A small quadcopter's nose has an opening at each front corner, to be filled with a red accent that looks like a pair of eyes. Take as datum the point midway between two 1.44 mm holes, 3 mm deep, in bosses level with the lower shell's rim; they lie 7.5 mm to each side. The rim's outer edge runs through 8, 12 and 18 mm sideways at 17.9, 13.1 and 7.9 mm forward. The upper shell's wall behind each opening passes 18.4, 13.8 and 10.1 mm sideways at 2.5, 7.8 and 12.4 mm forward. That wall has a notch on the rim, 12.3 to 15.6 mm sideways and 1.1 mm high, leading inside. The nose's sides stand about 8 mm from the middle, and the battery begins 2.1 mm behind the datum. The accents carry no load but must not be picked out by a child; 100,000 aircraft a year need them.

Two loose eyes would mean two small parts to hold while the shells close, so I join them into one ABS moulding. A strip 3.8 mm wide runs across inside the nose, and a link about 2.4 mm wide passes forward through each notch. Strip and links are 1.1 mm thick, the height of the notch, so the closed shells trap them and no glue is needed.

Two pegs of 1.3 mm reach 2.4 mm into the holes and place both eyes at once. Each eye stands 2.5 mm high, with its front following the rim's edge and its back following the wall. Its inner side stays 8.45 mm from the middle, clear of the nose.

The underside is flat apart from the pegs, which gives a simple parting. The gate sits on the front edge of the strip, where nobody sees it. The back edge is only 0.4 mm from the battery, and a gate's stub there could dent or pierce the soft pack.

The part in CadQuery (millimetres):

```python
"""Eye trim. Both red eyes, linked by a bridge inside the nose.

The nose points to -y and z points up; the brief's datum, level with the rim, lies at (0, -34.1, 18).
"""

import math
import cadquery as cq

SEAM = 18
LEAD_IN = 0.3
BROW = [(18.1, -37.4), (14, -42.1), (10.3, -46.7), (6, -54)]  # the upper shell's leaning wall behind each eye, carried down to 2 mm below the rim
PEG_D = 1.3
BAY_FRONT = -32.2
TRIM_PEGS, TRIM_T, EYE_TOP = [(7.5, -34.1), (-7.5, -34.1)], 1.1, 20.5


def inset(points, by):
    """An anticlockwise polygon with its sides moved inward."""
    normals = [((a[1] - b[1]) / math.dist(a, b), (b[0] - a[0]) / math.dist(a, b)) for a, b in zip(points, points[1:] + points[:1])]
    moved = []
    for k, (x, y) in enumerate(points):
        (ax, ay), (bx, b_y) = normals[k - 1], normals[k]
        turn = ax * b_y - ay * bx
        moved.append((x + ax * by, y + ay * by) if abs(turn) < 1e-6 else (x + by * (b_y - ay) / turn, y + by * (ax - bx) / turn))
    return moved


def both_sides(half):
    """A whole outline from its right half, given from front to rear."""
    return [*half, *[(-x, y) for x, y in half[::-1]]]


def contour(plane, front, rear):
    """A level outline of one eye, drawn on the given workplane."""
    return (
        plane.moveTo(*front[0])
        .spline(front[1:], includeCurrent=True)
        .lineTo(*rear[0])
        .lineTo(*rear[1])
        .spline(rear[2:], includeCurrent=True)
        .close()
    )


outer, inner = BROW[0][0] - 0.15, 8.45
foot = [(inner, -51.5), (12, -47.2), (15, -44.4), (outer, -42)]
top = [(inner + 0.05, -51), (11.2, -47.2), (14.5, -43), (outer - 0.05, -39.6)]
back = [(outer, -38.4), (outer - 1, -38.6), (13.9, -42), (10.2, -46.6), (inner, -49.5)]
leaning = inset(foot + back, 0.05)[len(foot):]

bridge = (
    cq.Workplane("XY", origin=(0, 0, SEAM))
    .polyline(both_sides([(12.4, -36.2), (12.9, -43.8), (15.3, -42.6), (14.6, -35), (11.5, BAY_FRONT - 0.2)]))
    .close()
    .extrude(TRIM_T)
)

lower = contour(cq.Workplane("XY", origin=(0, 0, SEAM)), foot, back)
eye = contour(lower.workplane(offset=EYE_TOP - SEAM), top, leaning).loft(ruled=True)

# straight pins with a lead-in at the tip
pegs = (
    cq.Workplane("XY", origin=(0, 0, SEAM))
    .pushPoints(TRIM_PEGS)
    .circle(PEG_D / 2)
    .extrude(-2.4)
    .faces("<Z")
    .edges()
    .chamfer(LEAD_IN)
)

result = bridge.union(eye).union(eye.mirror("YZ")).union(pegs)
```
